The pin joins a robot's crank to the rod that tilts its upper arm, and it stands out from the crank on one side only. Measured from the rod's middle plane, the rod's spherical bearing has a 20 mm bore and reaches 8 mm to each side, and the crank has a 25 mm bore from 18 to 38 mm, with a 32 mm recess from there to its back at 42 mm. The bearing's inner ring must be held endways, by something that turns freely in the 33 mm opening of the rod's eye. At full fold the rod pulls and pushes with up to 15 kN. The joint swings to and fro in a dusty shop, and 1,200 pins are needed a year.

The load hangs 18 mm off the crank's face. Bending there is 15,000 × 18 = 270 Nm, and on 25 mm that makes 176 MPa. At the step down to 20 mm it is 15,000 × 8 = 120 Nm, or about 153 MPa. C45 carries both, so the pin needs no dearer steel. Were the inner corner at that step dead sharp, though, a load that pulls and pushes could start a crack there. The corner therefore has a radius of 0.3 mm, and no more, so that the chamfer in the bearing's bore clears it and the ring still sits against the shoulder.

It is turned in one piece, and its seats are ground:

- a 30 mm head, 4 mm thick, which sinks into the crank's recess;
- a 25 mm shank, 0.04 mm oversize for a press fit, which runs on past the crank to 8 mm and so makes the shoulder for the bearing;
- a 20 mm seat, just under size, so that the bearing slides on. It ends 2 mm short of the ring's far face, and the nut therefore clamps the ring and not the pin;
- an M16 thread, whose 30 mm washer turns inside the rod's eye.

Zinc plating guards the bare parts.

The model, in CadQuery:

```python
"""Crank pin."""

import cadquery as cq

LEAD_IN = 0.5
K6 = 0.01
PIN_PRESS = 0.04

CRANK_WEB = (18, 42)

START = -23
# (diameter, end) of each step
THREAD, NECK, SEAT, PRESS, HEAD = [(16, -10), (13, -6), (20 - K6, 8), (25 + PIN_PRESS, CRANK_WEB[1] - 4), (30, CRANK_WEB[1])]
CORNER_R = 0.3  # inner corner at the bearing's shoulder: the chamfer in the ring's bore clears no more

# (radius, z) along the outside, with its outer corners chamfered
profile = [
    (0, START),
    (THREAD[0] / 2 - LEAD_IN, START),
    (THREAD[0] / 2, START + LEAD_IN),
    (THREAD[0] / 2, THREAD[1] - LEAD_IN),
    (THREAD[0] / 2 - LEAD_IN, THREAD[1]),
    (NECK[0] / 2, THREAD[1]),
    (NECK[0] / 2, NECK[1]),
    (SEAT[0] / 2 - LEAD_IN, NECK[1]),
    (SEAT[0] / 2, NECK[1] + LEAD_IN),
    (SEAT[0] / 2, SEAT[1]),
    (PRESS[0] / 2 - LEAD_IN, SEAT[1]),
    (PRESS[0] / 2, SEAT[1] + LEAD_IN),
    (PRESS[0] / 2, PRESS[1]),
    (HEAD[0] / 2 - LEAD_IN, PRESS[1]),
    (HEAD[0] / 2, PRESS[1] + LEAD_IN),
    (HEAD[0] / 2, HEAD[1] - LEAD_IN),
    (HEAD[0] / 2 - LEAD_IN, HEAD[1]),
    (0, HEAD[1]),
]

part = cq.Workplane("XZ").polyline(profile).close().revolve(360, (0, 0), (0, 1))

shoulder = cq.selectors.BoxSelector((-11, -11, SEAT[1] - 0.1), (11, 11, SEAT[1] + 0.1), boundingbox=True)
part = part.edges(shoulder).fillet(CORNER_R)

result = part
```
